Each end of a motion platform's leg needs a yoke that straddles a cross shaft and passes on the leg's force. Take the pin's centre as datum. The pin runs in two needle cups, 22 mm across and 10 mm long, which measure 55 mm over their outer ends and are held by 22 x 1 mm internal circlips. The cross shaft is 33 mm wide along the pin and 22 mm thick where it leaves the yoke, and must tilt 40 degrees either way. The leg joins 77 mm from the pin by an M16 thread, and at one end of the leg a slot 32.1 mm wide and 2 mm deep must keep the yoke from turning. The bracket's walls stand 52 mm either side of the pin's centre, and end 25 mm past the shaft's axis on the leg's side. Normal peak force is 8.3 kN, and a crash may reach 28 kN. The yearly need is 720.

At 720 a year a wax tool pays, because milling this yoke from solid would turn more than half the block into chips. It is investment cast in steel and fed through the hub.

The slot is 34 mm wide, 0.5 mm clear of the shaft on each side, and runs 43 mm past the pin. With ears 50 mm broad, that clears the 22 mm shaft to 47 degrees, 7 more than asked.

The bracket's walls leave no such margin. The yoke's shoulders end in a 3 mm round, centred 22 mm to the side of the pin and 48.5 mm past it, which at 40 degrees reaches 22 x cos 40° + 48.5 x sin 40° + 3 = 51 mm. That is 1 mm clear of the walls, and a casting varies by some 0.3 mm. Shoulders 1 mm fuller, square to their surface, would reach 52 mm and just touch the walls.

The cups are pressed into 21.96 mm seats, reamed through both ears in one pass so that they line up. A boss round each seat carries the circlip's groove. Beside the seats the ears have about 4 x 14 x 9.5 = 530 mm² of steel, so a 28 kN pull gives some 53 MPa on average.

The 36 mm hub has flats 32 mm apart for the slot, 34 mm of M16 thread, and an M5 set screw to lock it.

CAD program (FreeCAD, mm):

```python
"""Fork."""

import math
import FreeCAD as App
import Part
from FreeCAD import Vector

FORK_L, HUB_D, EAR_R, EAR_EDGE_R, EAR_BOSS_D, EAR_BOSS_FLANK = 77, 36, 25, 3, 27, 5
YOKE = [(-26, 50, 88), (-13, 56, 88), (0, 58, 88), (12, 58, 88), (24, 58, 88), (34, 58, 82), (42, 56, 71), (48, 51, 55), (53, 44, 43), (57, 37, 37), (61, 35, 35)]  # z, and the oval along and across the pin; at 40 degrees the shoulders clear the bracket's walls by 1
SLOT_W, SLOT_DEPTH, SLOT_R = 34, 43, 10  # the slot clears the shaft to 47 degrees
HUB_FLATS, HUB_FLAT_L, HUB_M, HUB_SET_Z = 32, 13, 16, 69  # flats, thread and set screw
CUP_D = 22
CUP_SPAN = 55
CUP_SEAT = CUP_D - 0.04  # the cups are pressed in
RING_GROOVE_D = 23
RING_GROOVE_W = 1.1


def drilled(shape, d, depth, place, way):
    """A hole down from a place on a face whose outside lies that way."""
    return shape.cut(Part.makeCylinder(d / 2, depth, place, way * -1))


def chamfered(shape, d, depth, place, way, mouth):
    """A bore with a lead-in, or a countersunk hole."""
    shape = drilled(shape, d, depth, place, way)
    return shape.cut(Part.makeCone(d / 2 + mouth, d / 2, mouth, place, way * -1))


UP = Vector(0, 0, 1)
FRONT = Vector(0, -1, 0)
EAR_FACE = CUP_SPAN / 2 + RING_GROOVE_W + 1.5  # of the boss round each cup


def fork_casting(stock=0):
    """Two domed ears with rounded rims on a round hub, with so much stock on the hub's end and on the bosses."""
    ovals = []
    for z, along_pin, across_pin in YOKE:
        major, minor = max(along_pin, across_pin) / 2, min(along_pin, across_pin) / 2
        oval = Part.Wire(Part.Ellipse(Vector(0, 0, z), major, minor).toShape())
        oval.rotate(Vector(0, 0, z), UP, 180 if along_pin > across_pin else 90)
        ovals.append(oval)
    dome = Part.makeLoft(ovals, True, False, False, 8)

    left, right = Vector(-EAR_FACE, -EAR_R, 0), Vector(-EAR_FACE, EAR_R, 0)
    top_left, top_right = left + UP * FORK_L, right + UP * FORK_L
    outline = Part.Wire([
        Part.Arc(left, Vector(-EAR_FACE, 0, -EAR_R), right).toShape(),
        Part.LineSegment(right, top_right).toShape(),
        Part.LineSegment(top_right, top_left).toShape(),
        Part.LineSegment(top_left, left).toShape(),
    ])
    yoke = dome.common(Part.Face(outline).extrude(Vector(2 * EAR_FACE, 0, 0))).Solids[0]

    rim = []  # where the dome meets the ears' outline
    for edge in yoke.Edges:
        if isinstance(edge.Curve, Part.BSplineCurve):
            middle = edge.valueAt((edge.FirstParameter + edge.LastParameter) / 2)
            if abs(math.hypot(middle.y, min(middle.z, 0)) - EAR_R) < 0.001:
                rim.append(edge)
    yoke = yoke.makeFillet(EAR_EDGE_R, rim)

    yoke = yoke.fuse(Part.makeCylinder(HUB_D / 2, FORK_L + stock - SLOT_DEPTH, Vector(0, 0, SLOT_DEPTH)))
    for side in (1, -1):
        yoke = yoke.fuse(Part.makeCone(
            EAR_BOSS_D / 2 + EAR_BOSS_FLANK, EAR_BOSS_D / 2 - stock, EAR_BOSS_FLANK + stock,
            Vector(side * (EAR_FACE - EAR_BOSS_FLANK), 0, 0), Vector(side, 0, 0)))
    yoke = yoke.removeSplitter()

    slot = Part.makeBox(SLOT_W, 2 * FORK_L, 2 * SLOT_DEPTH, Vector(-SLOT_W / 2, -FORK_L, -SLOT_DEPTH))
    slot = slot.makeFillet(SLOT_R, [edge for edge in slot.Edges if edge.BoundBox.YLength > FORK_L])
    return yoke.cut(slot)


fork = fork_casting()
for side in (1, -1):
    middle_y = side * (HUB_FLATS + HUB_D) / 2
    fork = fork.cut(Part.makeBox(HUB_D, HUB_D, HUB_FLAT_L, Vector(-HUB_D / 2, middle_y - HUB_D / 2, FORK_L - HUB_FLAT_L)))
fork = drilled(fork, HUB_M, FORK_L, Vector(0, 0, FORK_L), UP)
fork = drilled(fork, 5, HUB_FLATS / 2, Vector(0, -HUB_FLATS / 2, HUB_SET_Z), FRONT)
for side in (1, -1):
    way = Vector(side, 0, 0)
    fork = chamfered(fork, CUP_SEAT, EAR_FACE, way * EAR_FACE, way, 0.3)
    fork = drilled(fork, RING_GROOVE_D, RING_GROOVE_W, way * (CUP_SPAN / 2 + RING_GROOVE_W), way)

result = fork
Part.show(result)
```
